When the mains drops out, this part alone feeds a server supply: 300 W for at least 12 ms, while its voltage may fall from 400 to 330 V. Choose it and fit it to the main board.

Origin: the board's surface, midway between two 1.3 mm solder holes that are 10 mm apart across the case. Lengthwise, a choke stands 47 mm away in one direction and a transformer 3.5 mm away in the other. Sideways, a heat sink's fins come to 11.5 mm and the wall's film to 11.75 mm. Above the board, 28.5 mm is free up to a lead sleeve. If the part has a pressure vent, leave it room to open. The board is 1.6 mm thick. The surroundings are warm, with the sink near 93 °C. 60,000 a year.

The energy sets the size: 300 W × 12 ms = 3.6 J, and C = 2 × 3.6 / (400² − 330²) = 141 µF. I take an electrolytic of 220 µF, which gives 15 ms even if it is 20% low. It is rated 450 V for the 400 V it holds, and 105 °C for its warm place.

A can of this kind is 22 mm in diameter and 40 mm long. Upright it would not fit under 28.5 mm, so it lies on the board, with 0.5 mm free toward the fins and 0.75 mm toward the film.

Both leads leave the end next to the solder holes, 10 mm apart, and bend down into the board. That end is 2.5 mm from the holes. The other, with the vent, then lies 42.5 mm away and has 4.5 mm free before the choke.

Silicone glue holds the can to the board, so that its 24 g does not hang on the two leads.

CAD program (CadQuery, mm):

```python
"""Bulk capacitor.

The origin is on the board's surface under the middle of the can, 22.5 mm from
the point midway between the solder holes; x points toward the holes.
"""

import cadquery as cq

PCB = 1.6
LEAD_OUT = 1.4
BULK_D = 22
BULK_LENGTH = 40
LEADS = [(22.5, 5, 1), (22.5, -5, 1)]           # u, v and diameter, in the order of the pin numbers

can = (
    cq.Workplane("YZ", origin=(-BULK_LENGTH / 2, 0, BULK_D / 2))
    .circle(BULK_D / 2)
    .extrude(BULK_LENGTH)
    .edges("%CIRCLE")
    .fillet(1)
)

for u, v, wire in LEADS:
    strip = cq.Workplane("XY", origin=(BULK_LENGTH / 2, v, BULK_D / 2)).box(
        u + wire - BULK_LENGTH / 2, 2 * wire, wire, centered=(False, True, False)
    )
    lead = (
        cq.Workplane("XY", origin=(u, v, BULK_D / 2))
        .circle(wire / 2)
        .extrude(-(BULK_D / 2 + PCB + LEAD_OUT))
    )
    can = can.union(strip.union(lead))

result = can
```
